Small lugs carry the ailerons, elevator and rudders of a foam drone on 3 mm carbon rods. With the rod's axis as datum, in mm, each lug stands in a foam slot 2.1 wide that begins 13.6 ahead of the axis, runs 15 further forward and ends 2.5 above the axis; below, it is open. The moving surface has a notch 3 wide that ends 5 behind the axis. The rod turns up to 25° each way, and play there shows up as flutter and loose steering. At stall the servo's linkage can load one lug with 28 N. An aircraft takes thirteen, so the run is 1,300 a year.

At 1,300 a year a small mould pays in time over printing, and PA6 runs well on a carbon rod without grease.

The lug is a flat plate 2 thick, 0.1 less than its slot and 1 less than the surface's notch. Its foot is 15 long and 7 high. Glued on both faces, it offers 210 mm², so 28 N puts only 0.13 MPa on the foam. From there the arm narrows to 5 at the eye.

The eye is 6.6 across and stays within the notch. The two walls beside the bore carry 28 N on 7.1 mm², about 4 MPa.

A moulded hole would vary with shrinkage, so the eye is moulded blank, then drilled and reamed to 3.05 in a jig. That leaves 0.05 play on the rod and sets the bore at the same distance from every foot.

The part in CadQuery (millimetres):

```python
"""Hinge lug."""

import cadquery as cq

NOSE_R = 13
HINGE_GAP = 0.6
LUG_T, LUG_FOOT, LUG_DOWN, LUG_UP, LUG_BORE = 2, 15, 4.5, 2.5, 3.05

back = -NOSE_R - HINGE_GAP
lug = (
    cq.Workplane("YZ", origin=(-LUG_T / 2, 0, 0))
    .polyline([
        (back - LUG_FOOT, -LUG_DOWN),
        (back, -LUG_DOWN),
        (0, -LUG_UP),
        (0, LUG_UP),
        (back - LUG_FOOT, LUG_UP),
    ])
    .close()
    .extrude(LUG_T)
    .moveTo(0, 0)
    .circle(3.3)
    .extrude(LUG_T)
    .moveTo(0, 0)
    .circle(LUG_BORE / 2)  # reamed
    .cutBlind(LUG_T)
)

result = lug
```
